Tape 12.65 mm wide has to run past a recording head without wandering sideways. Four of these rollers guide it in every drive.

- Tape speed up to 7.4 m/s, tension 0.5 to 1 N, both directions.
- Side play of the tape: about 0.1 mm.
- The tape must grip the roller, not float on the air it drags in.
- Two 683 bearings, 3 x 7 x 3 mm, outer rings fixed in the roller; the lower one's inner ring stands on the deck's seat, a land 4.2 mm across that rises 0.4 mm from its boss.
- Tape's centre 8 mm above that seat; a plate passes at 18.75 mm, and a washer and an axle head 1.5 mm high must fit below it.
- Passing parts leave a circle of 15 mm round the axis.
- The surface must resist years of abrasive tape.
- 80,000 a year.

Running true matters most here: at 7.4 m/s a 12 mm barrel turns at 11,800 rpm. The roller is turned from aluminium 6061-T6 bar, with barrel and both bearing seats cut in one chucking. Aluminium keeps it light to start and stop, and hard anodising gives the tape a wear-resistant face.

It is 16 mm high, so the tape's centre falls at mid-height. The flanges stand 12.75 mm apart at the barrel, for 0.1 mm of play. They rise 0.8 mm, to 13.6 mm diameter, and each opens by 0.5 mm toward its rim, so a straying edge is led back gently.

Five grooves, 0.5 mm wide and 0.2 mm deep, let the air escape from under the tape.

The seats measure 7.02 mm when finished, which leaves room for glue, and are 3 mm deep. A hard coat of 30 µm grows about 15 µm out of each face, so before anodising they are bored to 7.05 mm and the flanges cut 12.78 mm apart. The model has the finished sizes. Between them the bore narrows to 6 mm, which leaves a shoulder for each outer ring.

The model, in CadQuery:

```python
"""Roller. Its flanges open toward their rims; grooves bleed the air from under the tape."""

import cadquery as cq

ROLLER_D, ROLLER_RIM, ROLLER_H, TAPE_W, LEAD_IN = 12, 13.6, 16, 12.75, 0.5
ROLLER_BORE = 6
ROLLER_SEAT = 7.02
BEARING_W = 3
ROLLER_GROOVES, GROOVE_W, GROOVE_D = [ROLLER_H / 2 + k for k in range(-2, 3)], 0.5, 0.2

bore, r, rim, flange = ROLLER_SEAT / 2, ROLLER_D / 2, ROLLER_RIM / 2, (ROLLER_H - TAPE_W) / 2

grooves = (
    cq.Workplane("XZ")
    .pushPoints([(r, z) for z in ROLLER_GROOVES])
    .rect(2 * GROOVE_D, GROOVE_W)
    .revolve(360, (0, 0, 0), (0, 1, 0))
)

roller = (
    cq.Workplane("XZ")
    .polyline([
        (bore, 0),
        (rim, 0),
        (rim, flange - LEAD_IN),
        (r, flange),
        (r, ROLLER_H - flange),
        (rim, ROLLER_H - flange + LEAD_IN),
        (rim, ROLLER_H),
        (bore, ROLLER_H),
        (bore, ROLLER_H - BEARING_W),
        (ROLLER_BORE / 2, ROLLER_H - BEARING_W),
        (ROLLER_BORE / 2, BEARING_W),
        (bore, BEARING_W),
    ])
    .close()
    .revolve(360, (0, 0, 0), (0, 1, 0))
    .cut(grooves)
)

result = roller
```
